An index crank is clamped at any point along its 8 mm slot by an M6 cap screw with a 10 mm head, and this washer goes between the two. The crank's top is flat over 18.4 mm of width, the shaft end that the screw enters lies 0.5 mm below that surface, and in use a 14 mm barrel stands on the crank as near as 23.5 mm from the screw's axis. The screw pulls with about 6 kN and is slackened often, by hand tools in an oily shop; 1,200 washers a year.

The screw's head overlaps the slot by only 1 mm on each side, so the washer has to spread the pull. At 17 mm across it stays on the crank's flat top and bears on about 96 mm² beside the slot: 6 kN there is some 62 MPa, easy for a mild steel crank. It also stays 8 mm clear of the barrel.

The underside is plain and flat. Since the shaft's end lies lower, all the pull goes into the crank.

It is 3 mm thick in the middle, where it bridges the slot. From a 1 mm rim the top slopes up to an 11 mm land that just carries the head. The hole is 6.4 mm.

This is a simple lathe part, so I use free-cutting steel bar and blacken it.

The part in FreeCAD (millimetres):

```python
"""Crank washer."""

import FreeCAD as App
import Part
from FreeCAD import Vector

WASHER_D, WASHER_TOP, WASHER_T, WASHER_RIM, WASHER_HOLE = 17, 11, 3, 1, 6.4

profile = Part.makePolygon(
    [
        Vector(WASHER_HOLE / 2, 0, 0),
        Vector(WASHER_D / 2, 0, 0),
        Vector(WASHER_D / 2, 0, WASHER_RIM),
        Vector(WASHER_TOP / 2, 0, WASHER_T),
        Vector(WASHER_HOLE / 2, 0, WASHER_T),
        Vector(WASHER_HOLE / 2, 0, 0),
    ]
)
# Clockwise about +Z keeps the solid's faces pointing outwards
result = Part.Face(profile).revolve(Vector(0, 0, 0), Vector(0, 0, 1), 360)

Part.show(result)
```
